Two servos in a robot's thigh stand square to each other. A piece on each side ties their tails together; this is the one on the robot's left side of each thigh, 10,000 a year.

Datum: hip pitch axis, y to the back, z up. Both servos' left faces lie at x = 14. The channel, the lead and the cable clamp below concern the left leg only; the same piece serves the right leg without them.
- Hip servo: M2 threads at y = ±8.5, z = -30.5. A channel 3 mm deep crosses its face from z = -21 to -25.5.
- Knee servo: M2 threads at y = -7.5, z = -36 and -53. Its lead comes out of the face at about y = 8, z = -38.
- Thigh cover: M2 screw at y = 1.3, z = -30. Knee cover: M2 screw at y = 2.3, z = -42.7. Both covers' seats meet x = 16.5.
- Cable clamp, 21 x 6 mm, centred at y = 1.7, z = -23.25, with M2 screws 15 mm apart that may project 0.4 mm behind the piece. Round each screw its underside has a pocket 3.7 mm wide and 1.1 mm deep.
- Load: 1.2 N m in the plane of the faces.

Both servo faces lie in one plane, so a flat blank does the job without a bend. It is stamped from 1.5 mm 5052-H32.

Strength doesn't decide the thickness. Even if this plate took the whole 1.2 N m, its narrow part, 17.5 mm wide, would see about 20 MPa. Thread does: the four tapped holes have extruded collars that give 2.5 mm. They stand outward, because the servos lie flat against the inside, and they bring the covers' seats to x = 16.5.

The outline follows the neighbours. The top reaches as far back as the cable clamp, and the clamp's screw tips end in the hip servo's channel. Lower down, the rear edge steps in to y = 6.5, so that the knee servo's lead can come out behind it. The servo screws pass through 2.2 mm clearance holes.

The part in build123d (millimetres):

```python
"""Left thigh plate, drawn flat: x is the brief's y, y is its z, and z = 0 is the inner face, at the brief's x = 14."""

import math
from dataclasses import dataclass
from build123d import *

ADD = Mode.ADD
CUT = Mode.SUBTRACT
SIDES = (1, -1)
SHEET = 1.5
M2 = 2.0
CLEAR = 2.2
COLLAR_D, COLLAR = M2 + SHEET, 1  # an extruded collar gives the sheet 2.5 of thread
PEG_D = 2
PEG_HIGH = 0.7
SINK_CONE = 4.4
TAIL_SCREW = 30.5
SCREW_ROW = 8.5
CLAMP_HOLE = (7.5, 12.3)  # half the distance between the clamp's screws; the second figure isn't used here
CRADLE_HALF = 11
CLAMP_SIZE = (21, 6)
THIGH_CLAMP = (1.7, -23.25)
KNEE_BACK, KNEE_DOWN = 23, 44.5
THIGH_SCREW = (1.3, -30)
CAP_SCREW = (2.3, -42.7)


def point(axis, u, v, w):
    """The point (u, v) of the plane that stands at w on an axis."""
    return Vector({"x": (w, u, v), "y": (u, w, v), "z": (u, v, w)}[axis])


def sketch(points, axis="z", w=0):
    """A face through corners (u, v) or (u, v, radius)."""
    spots, turns = [point(axis, *p[:2], w) for p in points], []
    for k, here in enumerate(spots):
        back, on = (spots[k - 1] - here).normalized(), (spots[(k + 1) % len(spots)] - here).normalized()
        r, half = (points[k][2] if len(points[k]) > 2 else 0), math.radians(back.get_angle(on)) / 2
        run = r / math.tan(half)
        turns.append((here + back * run, here + (back + on).normalized() * (r / math.sin(half) - r) if r else None, here + on * run))
    edges = []
    for (start, middle, end), following in zip(turns, turns[1:] + turns[:1]):
        if middle is not None:
            edges.append(Edge.make_three_point_arc(start, middle, end))
        if (following[0] - end).length > 1e-5:
            edges.append(Edge.make_line(end, following[0]))
    return Face(Wire(edges))


def box(u0, u1, v0, v1, r=0):
    return [(u0, v0, r), (u1, v0, r), (u1, v1, r), (u0, v1, r)]


@dataclass
class Panel:
    """A flat of a sheet piece. holes: (x, y, d); taps: (x, y), M2 in collars on its top, or down; sinks: (x, y), countersunk from below;
    shears: (x, y, way), half-shears that stand out of its top (1) or its underside (-1)."""
    outline: list
    holes: tuple = ()
    taps: tuple = ()
    windows: tuple = ()
    flanges: tuple = ()
    down: bool = False
    sinks: tuple = ()
    shears: tuple = ()


def fold(panel, place):
    """Extrudes a panel, pierces it, and sweeps each bend on to the next panel."""
    bores = [Wire.make_circle(d / 2, Plane((x, y, 0))) for x, y, d in [*panel.holes, *sized(panel.taps, M2), *sized(panel.sinks, CLEAR)]]
    flat = Face(sketch(panel.outline).outer_wire(), bores + [sketch(w).outer_wire() for w in panel.windows])
    extrude(flat.moved(place), amount=SHEET, dir=Plane(place).z_dir)
    for x, y in panel.taps:
        collar = Face(Wire.make_circle(COLLAR_D / 2), [Wire.make_circle(M2 / 2)])
        extrude(collar.moved(place * Pos(x, y, -COLLAR if panel.down else SHEET)), amount=COLLAR, dir=Plane(place).z_dir)
    for x, y in panel.sinks:
        add(Solid.make_cone(SINK_CONE / 2, CLEAR / 2, (SINK_CONE - CLEAR) / 2, Plane(place * Pos(x, y))), mode=CUT)
    for x, y, way in panel.shears:
        for z, mode in ((SHEET, ADD), (0, CUT)) if way > 0 else ((-PEG_HIGH, ADD), (SHEET - PEG_HIGH, CUT)):
            add(Solid.make_cylinder(PEG_D / 2, PEG_HIGH, Plane(place * Pos(x, y, z))), mode=mode)
    for f in panel.flanges:
        edge = sketch(box(-f.width / 2, f.width / 2, 0, SHEET), "y").moved(place * f.root)
        revolve(edge, Axis((0, 0, f.centre), (math.copysign(1, f.angle), 0, 0)).located(place * f.root), abs(f.angle))
        fold(f.panel, place * f.bent)


def sized(spots, d):
    return [(*s, d) for s in spots]


THIGH_PLATE_SCREWS = [(s * SCREW_ROW, -TAIL_SCREW) for s in SIDES] + [(KNEE_BACK - TAIL_SCREW, s * SCREW_ROW - KNEE_DOWN) for s in SIDES]


def thigh_plate_sheet(side):
    """Joins the tails of the hip pitch and knee servos, which stand square to each other. Its top is tapped for a cable clamp."""
    (y, z), half, end = THIGH_CLAMP, CRADLE_HALF, -KNEE_DOWN - CRADLE_HALF
    top, back = z + CLAMP_SIZE[1] / 2, y + CLAMP_SIZE[0] / 2
    outline = [(-half, top, 2), (-half, end, 2), (-2, end, 2), (6.5, -46, 2), (6.5, -37, 2), (back, -32.5, 2), (back, top, 2)]
    clamp = [(y + s * CLAMP_HOLE[0], z) for s in SIDES]
    return Panel(outline, sized(THIGH_PLATE_SCREWS, CLEAR), [THIGH_SCREW, CAP_SCREW, *clamp], down=side < 0), Location()


sheet = thigh_plate_sheet(1)

with BuildPart() as p:
    fold(*sheet)

result = p.part
```
